A quadcopter's floor plate hits things nose first. Design a replaceable piece under it that takes the blow on its own edge.

All positions are from the middle of the body, x forward. The floor plate is 2.5 mm thick. Its nose reaches x = 84.5 at y = ±10 and x = 83.2 on the centre line, and is about 40 mm wide. Two M3 screws at (69.4, ±15.25) come up through your part and the plate into posts. Between x = 73.5 and 80.5, at y = ±10.9, the plate has two slots holding the tabs of loose uprights, whose shoulders stand on the plate; they must not drop out, even while your part is off. The tabs end 0.2 mm above the plate's underside. Two lightening windows in the plate span x = 68 to 78, between 1.2 and 8.8 mm either side of the centre line.

The plate's underside is 8.5 mm above the ground, and 5 mm must stay free. We build 10,000 a year.

Ground clearance allows 3.5 mm including screw heads. A routed doubler of 2.5 mm carbon-epoxy sheet with countersunk screws uses 2.5 mm and leaves 6 mm.

The outline follows the nose of the floor plate but stands 0.3 to 0.4 mm proud at the front, so an obstacle met level, or the ground in a nose-down fall, reaches this edge before the plate's. With the nose dipped by more than about 7°, an upright obstacle can reach the plate's upper edge first: that edge lies 2.5 mm higher, and 2.5 × tan 7° is 0.3 mm. A quadcopter at speed dips its nose by 30° or more, so here the piece as drawn misses the need. Its front edge must stand 3 mm ahead of the plate's, all along the nose; that serves up to a dip of about 50°, as 2.5 × tan 50° is 3 mm. It is held by only two screws and can be changed alone.

It stays solid beneath the two slots and so closes them from below. The uprights stand on their shoulders, so they stay in place while the piece is changed. The windows repeat those of the plate above, because material there would add mass over an opening. Their smallest corners are 0.8 mm, for a 1.5 mm bit.

The screw holes are 3.2 mm with 90° countersinks 6.2 mm wide. These go 1.5 mm deep and leave 1 mm of straight hole under the head.

CAD program (CadQuery, mm):

```python
"""Nose bumper, drawn upside down: z = 0 lies against the floor plate, and the countersunk face, here on top, looks to the ground."""

import math
import cadquery as cq

PLATE_T = 2.5
CORNER_R = 0.8  # smallest inside corner of a plate, for a 1.5 mm router bit
M3_CLEAR = 3.2
SINK_D = 6.2  # 90 degree countersink for DIN 7991 M3
NOSE_AT = (69.4, 15.25)
NOSE_WINDOW = [(67.9, 9.2, CORNER_R), (68.9, 1.2, CORNER_R), (78.4, 1.2, CORNER_R), (77.6, 5.5, 1.5)]
NOSE_BUMPER_EDGE = [(67, 0, 3), (61, 12.6, 4), (62.4, 16.2, 3), (67, 20.4, 3), (77.9, 20, 17), (85.5, 10, 2.4), (82.7, 6.6, 1.5), (83.7, 0, 20)]


def flipped(corners, sx=1, sy=1):
    return [(sx * x, sy * y, r) for x, y, r in corners]


def whole(half):
    """Both sides of an outline that is symmetric about the X axis."""
    return half + [c for c in flipped(half, sy=-1)[::-1] if c[1]]


def outline(corners):
    """A polygon with rounded corners, as lines and tangent arcs."""
    points, ends = [cq.Vector(x, y) for x, y, _ in corners], []
    for before, at, after, (*_, radius) in zip(points[-1:] + points, points, points[1:] + points[:1], corners):
        back, on = (before - at).normalized(), (after - at).normalized()
        run = radius / math.tan(back.getAngle(on) / 2)
        ends.append((at + back * run, at + on * run))
    wire = cq.Workplane("XY").moveTo(ends[-1][1].x, ends[-1][1].y)
    for start, end in ends:
        wire = wire.lineTo(start.x, start.y).tangentArcPoint((end.x, end.y), relative=False)
    return wire.close()


def pair(at):
    return [(at[0], at[1]), (at[0], -at[1])]


edge = NOSE_BUMPER_EDGE
screws = NOSE_AT
windows = [NOSE_WINDOW, flipped(NOSE_WINDOW, sy=-1)]

doubler = outline(whole(edge)).extrude(PLATE_T)
for window in windows:
    doubler = doubler.cut(outline(window).extrude(PLATE_T))

result = (
    doubler.faces(">Z")
    .workplane(origin=(0, 0, PLATE_T))
    .pushPoints(pair(screws))
    .cskHole(M3_CLEAR, SINK_D, 90)
)
```
